The battery of a robotic mower goes in from below, and this cover holds it there. Origin: the middle of the bay's opening, on the chassis's flat underside; x back, y sideways, z down.

- Opening: 73 mm along x, 183 mm along y, corner radius 6.5 mm.
- Pilots for 4.2 mm screws: (-46,±98), (-51,0), (41,±98), (46,0).
- A foam gasket, 2 mm thick, runs 0.5 to 4.5 mm outside the opening and must be squeezed to 1.4 mm.
- The 1.3 kg pack ends level with the underside. A 5 mm foam pad below it needs about 30 per cent of squeeze. Jolts reach 5 g, or 64 N.
- Room: x -63 to 65, y ±114, z 12.
- A rating label must sit where stones don't scrape it off.
- Hosed from below, IP66; slides over wet grass.
- Opened for service with a screwdriver. Yearly need: 40,000.

A flat plate would seal, but it would leave no height for the pad. The middle is therefore dished: its floor lies 3.5 mm under the pack, so the 5 mm pad is squeezed by 30 per cent and holds the pack without rattle.

- PC-ABS, injection moulded, 3.5 mm thick, stands up to stones and hose water.
- Round pads at the six screw holes rise 1.4 mm to the chassis. They are hard stops, so the gasket's squeeze doesn't depend on how tight the screws are.
- At 5 g the pack adds 64 / 6 = 11 N to each screw on average.
- The dish hangs only 7 mm below the chassis, and its sides slope so that grass slides past.
- Collars ring the screw heads, and eight short ribs stiffen the rear edge.
- The label lies in a field sunk by 0.4 mm.

The model, in build123d:

```python
"""Battery hatch, in the mower's coordinates: x runs back, z is up from the lawn, and the brief's origin lies at (548, 0, 68)."""

import math
from build123d import *

def box(x0, x1, y0, y1, r=0):
    return [(x0, y0, r), (x1, y0, r), (x1, y1, r), (x0, y1, r)]


WALL = 3.5
RIB = 1.8
DRAFT = 1
CLEAR_D = 4.6
GASKET_GAP = 1.4
WELL_Z = 68
BAY = box(512, 584, -91, 91, 6)
HATCH = [(487.5, 0, 60), (495, 107, 8), (597, 107, 8), (605, 0, 300)]
HATCH_SCREWS, HATCH_Z = [(502, -98), (497, 0), (502, 98), (589, -98), (594, 0), (589, 98)], 61


def tan(degrees):
    return math.tan(math.radians(degrees))


def whole(half):
    """A closed outline from its right half, given from front to rear."""
    return [(p[0], -p[1], *p[2:]) for p in half if p[1]] + half[::-1]


def turns(corners):
    """Each corner's place, the ways into and out of it, and the angle between them."""
    spots = [Vector(c[0], c[1]) for c in corners]
    ways = [(spot - before).normalized() for before, spot in zip(spots[-1:] + spots, spots)]
    return [(spot, a, b, math.atan2(a.cross(b).Z, a.dot(b))) for spot, a, b in zip(spots, ways, ways[1:] + ways[:1])]


def grown(corners, by):
    """Corners (x, y, radius), moved outward."""
    bends = turns(corners)
    hand, moved = math.copysign(1, sum(turn for *_, turn in bends)), []
    for corner, (spot, a, b, turn) in zip(corners, bends):
        spot += Vector(a.Y + b.Y, -a.X - b.X) * (hand * by / (1 + a.dot(b)))
        moved.append((spot.X, spot.Y, max(corner[2] + by * hand * math.copysign(1, turn), 0.3) if corner[2:] and corner[2] else 0))
    return moved


def outline(corners, z=0, grow=0, plane=Plane.XY):
    """A closed wire through corners (x, y, radius), moved outward by grow."""
    bends = []
    for (x, y, r), (_, a, b, turn) in zip(grown(corners, grow), turns(corners)):
        spot, leg = Vector(x, y, z), r * math.tan(abs(turn) / 2)
        bends.append((spot - a * leg, spot + (b - a).normalized() * (r / math.cos(turn / 2) - r), spot + b * leg, r))
    edges = []
    for (start, middle, end, r), after in zip(bends, bends[1:] + bends[:1]):
        edges += [Edge.make_three_point_arc(start, middle, end)] if r else []
        edges += [Edge.make_line(end, after[0])] if (after[0] - end).length > 1e-5 else []
    return Wire(edges).transform_shape(plane.reverse_transform)


def stack(corners, levels, plane=Plane.XY):
    """A solid through one outline at several (height, growth)."""
    return Solid.make_loft([outline(corners, z, grow, plane) for z, grow in levels], ruled=True)


def prism(corners, z0, z1, grow=0, draft=DRAFT, plane=Plane.XY):
    """An outline that holds at z0 and draws in toward z1 by the draft."""
    if not draft:
        return Solid.extrude(Face(outline(corners, z0, grow, plane)), plane.z_dir * (z1 - z0))
    return stack(corners, [(z0, grow), (z1, grow - abs(z1 - z0) * tan(draft))], plane)


def peg(at, z0, z1, d, draft=DRAFT, plane=Plane.XY):
    """A round boss or hole, d across at z0, that draws in toward z1."""
    base = Plane(plane.from_local_coords((at[0], at[1], z0)), plane.x_dir, plane.z_dir * math.copysign(1, z1 - z0))
    height = abs(z1 - z0)
    return Solid.make_cone(d / 2, d / 2 - height * tan(draft), height, base) if draft else Solid.make_cylinder(d / 2, height, base)


def rib(a, b, z0, z1, t=RIB, draft=0.6, plane=Plane.XY):
    """A rib from a to b, t thick at its tip z1 and thicker toward its root z0."""
    n = Vector(a[1] - b[1], b[0] - a[0]).normalized() * (t / 2)
    return prism([(a[0] + n.X, a[1] + n.Y), (a[0] - n.X, a[1] - n.Y), (b[0] - n.X, b[1] - n.Y), (b[0] + n.X, b[1] + n.Y)], z1, z0, draft=-draft, plane=plane)


def cut(*tools):
    add(list(tools), mode=Mode.SUBTRACT)


HATCH_TOP = WELL_Z - GASKET_GAP


def hatch_dish(depth=0):
    return stack(BAY, [(HATCH_Z + depth, -2.5 - depth / 2), (HATCH_TOP - 1 + depth, 1.5 - depth / 2)])


with BuildPart() as hatch:
    add([prism(whole(HATCH), HATCH_TOP, HATCH_TOP - WALL), hatch_dish()])
    add([peg(p, HATCH_TOP - 1, WELL_Z, 8, 0) for p in HATCH_SCREWS] + [rib((582, y), (600 - abs(y) / 14, y), HATCH_TOP - 1, HATCH_Z, 1.6) for y in range(-84, 85, 24)])
    # collars round the screws' heads, and a sunk field for the rating label
    add([peg(p, HATCH_TOP - 1, HATCH_Z, 12.6).cut(peg(p, HATCH_TOP - WALL, HATCH_Z, 9, -DRAFT)) for p in HATCH_SCREWS])
    cut(hatch_dish(WALL), prism(BAY, HATCH_Z - 1, HATCH_Z + 0.4, -9), *(peg(p, 55, 70, CLEAR_D, 0) for p in HATCH_SCREWS))

result = hatch.part
```
